- Three motor cables rise through one opening in a steel shelf, between a flywheel and its converter. Two identical pieces are to hold them and cover the opening. Design that piece.
- Datum: the middle of the opening, on the shelf's top face. The opening is 368 mm long and 44 mm wide.
- Cables: 20 mm across, soft-sheathed, upright on the long centre line at 0 and ±162 mm. Their lugs, 26 mm wide, are crimped on beforehand.
- Shelf: 1.9 mm thick, with 4.5 mm holes for M4 at ±195 mm along and ±25 mm across.
- Current: 120 A while charging and up to 900 A for seconds, at 600 Hz, one phase in each cable.
- Load: the hanging cable, under 1 kg each. The shelf's cut edge must not touch the sheath.
- Air up to 40 °C outside the cabinet, warmer inside.
- Needed: 600 a year.

A lug 26 mm wide won't pass a 20 mm hole, so the cleat is split along the cables' centre line and its halves close from both sides.

- **Material:** glass-polyester laminate, 6 mm thick. A steel clamp would form an almost closed magnetic ring round each phase and heat up at 600 Hz; laminate does neither. It is routed, holes included, because a charred laser edge would conduct.
- **Outline:** 410 x 35 mm. It laps the shelf by 21 mm at the ends and 13.5 mm along the side, and so covers the opening.
- **Cable seats:** three arcs of 20 mm diameter at 162 mm pitch hold the sheaths in the middle of the opening, 12 mm from its long edges.
- **Grip:** each half stops 0.5 mm short of the centre line. The M4 screws have 0.5 mm of play in cleat and shelf, so the halves can be pushed together by up to 1 mm on a thin cable before they are tightened.
- **Screws:** two in each half, beyond the ends of the opening.

The part in FreeCAD (millimetres):

```python
"""Cable cleat."""

import FreeCAD as App
import Part
from FreeCAD import Vector

CLEAR = {3: 3.4, 4: 4.5, 5: 5.5, 6: 6.6, 8: 9, 10: 11, 12: 13.5, 16: 17.5}
CLEAT_SCREWS = (390, 50)
CLEAT_T = 6
CLEAT_GAP = 1
MOTOR_CABLE = 20
PHASE_PITCH = 162


def bore(d, z0, z1, at):
    return [Part.makeCylinder(d / 2, z1 - z0 + 2, Vector(x, y, z0 - 1)) for x, y in at]


wide = CLEAT_SCREWS[1] / 2 + 10
length = CLEAT_SCREWS[0] + 20

cleat = Part.makeBox(length, wide, CLEAT_T, Vector(-length / 2, CLEAT_GAP / 2, 0))
corners = [e for e in cleat.Edges if abs(e.CenterOfMass.z - CLEAT_T / 2) < 0.01]
cleat = cleat.makeFillet(4, corners)

cables = bore(MOTOR_CABLE, 0, CLEAT_T, [(x, 0) for x in (-PHASE_PITCH, 0, PHASE_PITCH)])
screws = bore(CLEAR[4], 0, CLEAT_T, [(side * CLEAT_SCREWS[0] / 2, CLEAT_SCREWS[1] / 2) for side in (-1, 1)])
cleat = cleat.cut(cables + screws)

result = cleat
Part.show(result)
```
